- Base frame of a serving robot, 64 kg loaded, on wet-mopped floors; 60 a year.
- Datum, mm: floor; x from centre, y rearward, z up.
- Castors, tops at z 100: M8 at 61.5 x 51.5 round (±186, −240/280); tyres sweep radius 68.
- Sprung drives: hinges M6 (±85.5/115.5, −76), 6 mm dowels (±76.5/124.5, −66); rods M8 (±158, 84); buffers M6 (±158, 112). Wheels 150 x 40 at (±200, 24) and the 80 mm gearmotors between them rise 14.5.
- Mast: M8 (±150, −45/135).
- Cross tube 20 x 20 x 1.5, 456 long, stitch-welded on top at y −102: it stiffens the strip of sheet that bears the mast's front feet.
- Electronics: M8 (±118, −250/−130); serviced from below.
- M4: batteries (±102, 177.5/270/317.5), (±50, 353.5); sensors (±120, −226/−170); plugs (±14/56, −45); bumper x ±120, y −322, z 22.
- Body, leaning 3°: M5 at z 55.3, on sides x ±247.5, y −182/198, and tail y 371.5, x ±70; side dowels 6 mm, 17 lower.

Nearly everything bolts to one level, so I use one 4 mm S235 sheet, laser-cut and folded down on four sides. The flanges stiffen it and offer upright faces to the body and the bumper.

Wheels and gearmotors need one joined cut-out almost as wide as the plate. There the 73 mm side flanges carry nearly all the bending. With all 628 N midway between castors 520 apart, they see 82 N m and about 12 MPa.

The side flanges run only from y −199 to 232, because the castors' tyres sweep past their ends. A 206 x 159 opening under the electronics lets a hand and a driver through.

Castors, hinges, buffers and body screws get holes for weld nuts, since 4 mm is too thin for their loaded M5 to M8 threads. Sensors, plugs and battery holders use M4 threads cut in the sheet. The dowel holes are reamed in a jig after folding and welding, as they set the wheels' toe and the body's seat.

CAD program (CadQuery, mm):

```python
"""Chassis."""

import math
import cadquery as cq

WALL = 3  # formed shells
BOND = 0.1  # glue line
CORNERS = [(-1, -1), (1, -1), (-1, 1), (1, 1)]
BASE_HALF = 262
BASE_REAR = 386
SKIRT_LOW = 30
SKIRT_DRAFT = 3
ARM_Y = 45
PAD_T = 10
CHASSIS_Z, CHASSIS_T, CHASSIS_HALF, CHASSIS_Y = 100, 4, 232, (-290, 330)
CHASSIS_TOP = CHASSIS_Z + CHASSIS_T
FLANGE_LOW, SIDE_FLANGE_Y = 31, (-199, 232)  # the castors swivel past the side flanges' ends
NOSE_FLANGE_Y, NOSE_FLANGE_W, TAIL_FLANGE_W = -322, 420, 180
SKIRT_SCREW_Z = 56
SKIRT_SCREW_Y = (-182, 198)
SKIRT_SCREW_X = 70
DOWEL = (6, 12)
SKIRT_DOWEL = (0, -17)
SERVICE_OPENING = (206, -276, -117)
AXLE_Y = 24
TRACK = 400
WHEEL_D = 150
WHEEL_W = 40
CASTOR_X, CASTOR_Y, CASTOR_ROW = 186, 20, 260
CASTORS = [(sx * CASTOR_X, CASTOR_Y + sy * CASTOR_ROW) for sx, sy in CORNERS]
CASTOR_HOLES = (61.5, 51.5)
CASTOR_SCREWS = [(x + sx * CASTOR_HOLES[0] / 2, y + sy * CASTOR_HOLES[1] / 2) for x, y in CASTORS for sx, sy in CORNERS]
GEAR_FACE = 128
GEAR_SQUARE = 80
SWING_T = 5
SWING_ARM = 100
SWING_WIDTH = 65
PIVOT_Y = AXLE_Y - SWING_ARM
CLEVIS_DOWELS = [(-24, 10), (24, 10)]  # they set the wheel's toe
HOUSING_X = GEAR_FACE + SWING_T
CLEVIS_X = HOUSING_X - SWING_WIDTH / 2
CLEVIS_PITCH = 30
HOUSING_NOSE = 46
SPRING_X = 158
SPRING_Y = AXLE_Y + 60
BUFFER_Y = AXLE_Y + 88
DRIVE_SOCKETS = [(35, -45), (-35, -45)]
DRIVE_LUGS = 42
PILLARS = [(sx * 118, -190 + sy * 60) for sx, sy in CORNERS]
SENSOR_BRACKET = (210, -238, -158)
SENSOR_FEET = [(sx * 120, sum(SENSOR_BRACKET[1:]) / 2 + sy * 28) for sx, sy in CORNERS]
BUMPER, BUMPER_Z, BUMPER_LUGS = (500, 36, 12), 22, 240
BATTERY = (77, 181, 167)
BATTERY_Y = 247.5
BATTERY_STRAP_Y = 270
FOAM_GAP = 3.5
BATTERY_STOP_Y, BATTERY_STOP_SCREWS = BATTERY_Y + BATTERY[1] / 2 + FOAM_GAP, (100, 12)
CRADLE_SCREWS = [(sx * 102, BATTERY_Y + sy * 70) for sx, sy in CORNERS]
BATTERY_STRAP_SCREW = 102
MAST = 180
FOOT_SCREW = 60
MAST_SCREWS = [(sx * (MAST / 2 + FOOT_SCREW), ARM_Y + sy * MAST / 2) for sx, sy in CORNERS]
WELD_NUTS = {5: (10, 4, 7, 0.7), 6: (11, 5, 8, 0.75), 8: (14, 6.5, 10.5, 1.15)}  # DIN 929: flats, height, hole, pilot


def tan(angle):
    return math.tan(math.radians(angle))


def cos(angle):
    return math.cos(math.radians(angle))


def sin(angle):
    return math.sin(math.radians(angle))


def pegs(frame, spots, d, low, high):
    """Cylinders square to frame, for bosses and holes."""
    return cq.Workplane(frame).workplane(offset=low).pushPoints(spots).circle(d / 2).extrude(high - low)


def opening(spots, width, length, radius):
    """Rounded rectangles through the chassis plate."""
    return (
        cq.Workplane("XY", origin=(0, 0, CHASSIS_Z))
        .pushPoints(spots)
        .rect(width, length)
        .extrude(CHASSIS_T)
        .edges("|Z")
        .fillet(radius)
    )


def pair(pitch, at=(0, 0)):
    """Two places along x, round at."""
    return [(at[0] - pitch / 2, at[1]), (at[0] + pitch / 2, at[1])]


def folded(path, t):
    """Section of sheet whose middle follows path, bent at an inner radius of one thickness."""
    points = [cq.Vector(*p) for p in path]
    ways = [(b - a).normalized() for a, b in zip(points, points[1:])]
    sides, radii = ([], []), []
    for point, a, b in zip(points, [ways[0], *ways], [*ways, ways[-1]]):
        across = cq.Vector(-a.y - b.y, a.x + b.x) * (t / 2 / (1 + a.dot(b)))
        for side, way in zip(sides, (1, -1)):
            corner = point + across * way
            side.append((corner.x, corner.y))
            if abs(a.cross(b).z) > 0.01:
                radii.append((corner.toTuple(), t if a.cross(b).z * way > 0 else 2 * t))
    outline = sides[1] + sides[0][::-1]
    section = cq.Sketch().polygon([*outline, outline[0]])
    for corner, radius in radii:
        section = section.reset().vertices(cq.selectors.NearestToPointSelector(corner)).fillet(radius)
    return section.reset()


def skirt_in(z, depth=0):
    """How far a face that lies depth under the skirt's outside stands in from its lower edge."""
    return (z - SKIRT_LOW) * tan(SKIRT_DRAFT) + depth / cos(SKIRT_DRAFT)


SKIRT_SEATS = [cq.Plane((s * (BASE_HALF - skirt_in(SKIRT_SCREW_Z)), y, SKIRT_SCREW_Z), (0, s, 0), (s * cos(SKIRT_DRAFT), 0, sin(SKIRT_DRAFT))) for s in (1, -1) for y in SKIRT_SCREW_Y]
SKIRT_SEATS += [cq.Plane((s * SKIRT_SCREW_X, BASE_REAR - skirt_in(SKIRT_SCREW_Z), SKIRT_SCREW_Z), (-1, 0, 0), (0, cos(SKIRT_DRAFT), sin(SKIRT_DRAFT))) for s in (1, -1)]
SPRING_SPOTS, BUFFER_SPOTS = pair(2 * SPRING_X, (0, SPRING_Y)), pair(2 * SPRING_X, (0, BUFFER_Y))
CLEVIS_SCREWS = [spot for s in (1, -1) for spot in pair(CLEVIS_PITCH, (s * CLEVIS_X, PIVOT_Y))]
DOWEL_SPOTS = [(s * CLEVIS_X + x, PIVOT_Y + y) for s in (1, -1) for x, y in CLEVIS_DOWELS]
FLANGE_DEPTH = WALL + BOND + PAD_T  # of the flanges' outside, under the skirt's
STRAP_SCREWS = pair(2 * BATTERY_STRAP_SCREW, (0, BATTERY_STRAP_Y))
STOP_SCREWS = pair(BATTERY_STOP_SCREWS[0], (0, BATTERY_STOP_Y + BATTERY_STOP_SCREWS[1]))
DRIVE_SOCKET_SCREWS = [spot for at in DRIVE_SOCKETS for spot in pair(DRIVE_LUGS, at)]
CHASSIS_TAPS = SENSOR_FEET + CRADLE_SCREWS + STRAP_SCREWS + STOP_SCREWS + DRIVE_SOCKET_SCREWS  # M4
CHASSIS_NUTS = {8: CASTOR_SCREWS, 6: CLEVIS_SCREWS + BUFFER_SPOTS}
NOSE_FLANGE = cq.Plane((0, NOSE_FLANGE_Y + CHASSIS_T, BUMPER_Z), (-1, 0, 0), (0, 1, 0))  # its rear face

middle, depth = CHASSIS_Z + CHASSIS_T / 2, FLANGE_DEPTH + CHASSIS_T / 2
side = [(BASE_HALF - skirt_in(z, depth), z) for z in (middle, FLANGE_LOW)]
tail = [(BASE_REAR - skirt_in(z, depth), z) for z in (middle, FLANGE_LOW)]
nose = NOSE_FLANGE_Y + CHASSIS_T / 2

chassis = opening([(0, sum(CHASSIS_Y) / 2)], 2 * CHASSIS_HALF, CHASSIS_Y[1] - CHASSIS_Y[0], 8)
chassis = chassis.union(
    cq.Workplane("XZ", origin=(0, SIDE_FLANGE_Y[1], 0))
    .placeSketch(folded([*[(-x, z) for x, z in side[::-1]], *side], CHASSIS_T))
    .extrude(SIDE_FLANGE_Y[1] - SIDE_FLANGE_Y[0])
)
chassis = chassis.union(
    cq.Workplane("YZ")
    .placeSketch(folded([(nose, BUMPER_Z - BUMPER[2] / 2 - 2), (nose, middle), (-200, middle)], CHASSIS_T))
    .extrude(NOSE_FLANGE_W / 2, both=True)
)
chassis = chassis.union(
    cq.Workplane("YZ")
    .placeSketch(folded([(300, middle), *tail], CHASSIS_T))
    .extrude(TAIL_FLANGE_W / 2, both=True)
)

# room for gearmotors, housings and wheels, which swing forward as they rise
drive_y = AXLE_Y - 2
chassis = (
    chassis.cut(opening([(0, drive_y)], 2 * (HOUSING_X + 18), GEAR_SQUARE + 24, 6))
    .cut(cq.Workplane("XY", origin=(0, drive_y, CHASSIS_Z)).rect(TRACK, HOUSING_NOSE + 16).extrude(CHASSIS_T))
    .cut(opening(pair(TRACK, (0, drive_y)), WHEEL_W + 12, WHEEL_D + 18, 6))
)
# the power modules are changed through here
chassis = chassis.cut(opening([(0, sum(SERVICE_OPENING[1:]) / 2)], SERVICE_OPENING[0], SERVICE_OPENING[2] - SERVICE_OPENING[1], 10))
# lightening
chassis = chassis.cut(opening([(0, BATTERY_Y)], 130, 130, 20)).cut(opening(pair(370, (0, 195)), 64, 64, 20))
chassis = chassis.cut(
    cq.Workplane(NOSE_FLANGE)
    .center(0, 34)
    .rect(NOSE_FLANGE_W - 70, 36)
    .extrude(-CHASSIS_T)
    .edges("|Y")
    .fillet(12)
)

for d, spots in [*[(WELD_NUTS[size][2], spots) for size, spots in CHASSIS_NUTS.items()], (4, CHASSIS_TAPS), (DOWEL[0], DOWEL_SPOTS), (10.5, MAST_SCREWS), (9, PILLARS), (8.4, SPRING_SPOTS)]:
    chassis = chassis.cut(pegs(cq.Plane.XY(), spots, d, CHASSIS_Z - 1, CHASSIS_TOP + 1))
chassis = chassis.cut(pegs(NOSE_FLANGE, pair(BUMPER_LUGS), 4.5, -5, 1)).cut(pegs(NOSE_FLANGE, [(0, 0)], 7, -5, 1))
for seat in SKIRT_SEATS:
    chassis = chassis.cut(pegs(seat, [(0, 0)], WELD_NUTS[5][2], -20, 0))
for seat in SKIRT_SEATS[:4]:
    chassis = chassis.cut(pegs(seat, [SKIRT_DOWEL], DOWEL[0], -20, 0))

result = chassis
```
